- First reduction wheel of a small servo; it turns at up to 4,350 rpm.
- Datum: face of the thrust bush under the gear, z up.
- Driven by a brass pinion 6.5 mm away: 8 teeth, module 0.2, 20 degrees, shift +0.55, Ø2.18, from z -0.6 to 1.1. Motor stall puts 8.3 N on the teeth.
- Drives a hardened steel pinion on its own axis. That pinion's lower end is a stub of ten turned-down teeth, Ø3.025 over their tips, from z 0.08 to a shoulder at 1.08.
- Room: a round recess of Ø12 mm.
- Mesh backlash wanted: 0.04 mm, with 0.005 already taken off the pinion.
- The shop's hobs start at module 0.3.
- Greased and sealed from water.
- Yearly need: 50,000.

With 57 teeth at module 0.2 the wheel is 11.58 mm across and fits the 12 mm recess. No hob in the shop is that fine. The blank is turned from free-cutting brass, and a pot broach cuts all the teeth in one stroke.

The face is 0.9 mm wide. 8.3 N over 0.9 x 0.2 mm is 46 MPa of unit load. By estimate that makes about 200 MPa in the root, so brass is enough here.

The torque is 8.3 × 5.7 = 47 mN m, which asks for only 31 N of friction at the stub's 1.5 mm radius. A plain 3.0 mm bore, pressed on with 0.025 mm of grip, therefore drives without a key. A small chamfer on the shoulder side starts the bore on the stub.

The wheel's teeth are thinned by 0.035 mm to complete the backlash.

The part in CadQuery (millimetres):

```python
"""First wheel. Origin: on the axis in the wheel's lower face, 0.18 mm above the thrust bush's face; the shoulder side is up."""

import math
import cadquery as cq

MODULE = 0.2  # finer than the hobs, so its teeth are drawn and broached
TEETH = 57
ANGLE = 20
SHIFT = -0.55
BACKLASH = 0.04
PINION_BACKLASH = 0.005  # off each pinion's teeth, whose tips are narrow; the rest of a mesh's backlash comes off its wheel
WHEEL_1_T = 0.9
WHEEL_1_BORE = 3.0
EDGE_BREAK = 0.1

pressure, pitch_r = math.radians(ANGLE), MODULE * TEETH / 2
base_r, root_r = pitch_r * math.cos(pressure), pitch_r + MODULE * (SHIFT - 1.25)
tip_r = MODULE * (TEETH + 2 + 2 * SHIFT) / 2
tooth_thickness = MODULE * (math.pi / 2 + 2 * SHIFT * math.tan(pressure)) - (BACKLASH - PINION_BACKLASH)


def involute(a):
    return math.tan(a) - a


def half(r):
    """Half the angle that a tooth spans at radius r."""
    return tooth_thickness / (2 * pitch_r) + involute(pressure) - involute(math.acos(min(base_r / r, 1)))


def point(r, a):
    return (r * math.cos(a), r * math.sin(a))


def teeth_plan():
    """Involute teeth of the wheel, the first one on +x."""
    radii, step = [root_r + (tip_r - root_r) * k / 5 for k in range(6)], 2 * math.pi / TEETH
    plan = cq.Workplane("XY").moveTo(*point(root_r, -half(root_r)))
    for middle in (k * step for k in range(TEETH)):
        rising = [point(r, middle - half(r)) for r in radii]
        falling = [point(r, middle + half(r)) for r in reversed(radii)]
        plan = (
            plan.spline(rising[1:], includeCurrent=True)
            .threePointArc(point(tip_r, middle), falling[0])
            .spline(falling[1:], includeCurrent=True)
            .threePointArc(point(root_r, middle + step / 2), point(root_r, middle + step - half(root_r)))
        )
    return plan.close()


result = (
    teeth_plan()
    .extrude(WHEEL_1_T)
    .faces(">Z")
    .workplane(origin=(0, 0, 0))
    .hole(WHEEL_1_BORE)
    .faces(">Z")
    .edges(cq.selectors.NearestToPointSelector((0, 0, WHEEL_1_T)))
    .chamfer(EDGE_BREAK)
)
```
